- Cuts grass under a robotic mower: three of them swing on a disc that turns at 3,000 rpm, in either direction.
- Datum: the pivot's axis, 62.55 mm from the spindle.
- Pivot: a shoulder 5 mm across, with 1.1 mm between the disc's flat face and the screw's head; the head is 10 mm across.
- The tip must run on a circle of 180 mm about the spindle.
- It has to swing freely and fold back when it meets a stone.
- Owners replace blades as they dull, so each must be cheap and fit either way round.
- Wet grass, sap, soil; stored damp over winter.
- 60,000 a year for new mowers.

A cheap, sharp blade that survives wet grass points to thin martensitic stainless: 420 strip, blanked, hardened, then ground.

It is 35 x 18 mm and 0.6 mm thick. With 27 mm from pivot to tip, the outer corners lie at √(89.55² + 9²) = 90 mm, the wanted circle. The other 8 mm stand behind the pivot and leave 5.3 mm of steel between hole and end.

At 2.6 g it pulls 0.0026 × 0.072 × 314² = 18 N. On the 5 mm shoulder that is 18 / (5 × 0.6) = 6 MPa, so thicker steel would only add weight and a harder blow.

The hole is 5.3 mm and the blade leaves 0.5 mm of the gap free, so it still swings with some dirt in the joint.

Both long edges are ground at 20 degrees, because the disc runs either way. The cutting edges lie at the lower face.

The part in CadQuery (millimetres):

```python
"""Blade."""

import math
import cadquery as cq

BLADE_L = 35
BLADE_W = 18
BLADE_T = 0.6
BLADE_HEEL = 8
BLADE_HOLE = 5.3
BLADE_EDGE = 20


def tan(degrees):
    return math.tan(math.radians(degrees))


blade = (
    cq.Workplane("XY")
    .center(BLADE_L / 2 - BLADE_HEEL, 0)
    .rect(BLADE_L, BLADE_W)
    .extrude(BLADE_T)
    .edges("|Z")
    .fillet(0.5)
    .faces(">Z")
    .workplane(origin=(0, 0, 0))
    .hole(BLADE_HOLE)
)

reach = 3  # of the grinding wedge, to either side of the cutting edge
rise = reach * tan(BLADE_EDGE)
for s in (1, -1):  # both long edges are ground, as the disc runs either way
    wedge = (
        cq.Workplane("YZ")
        .polyline([
            (s * (BLADE_W / 2 + reach), -rise),
            (s * (BLADE_W / 2 + reach), rise),
            (s * (BLADE_W / 2 - reach), rise),
        ])
        .close()
        .extrude(BLADE_L, both=True)
    )
    blade = blade.cut(wedge)

result = blade
```
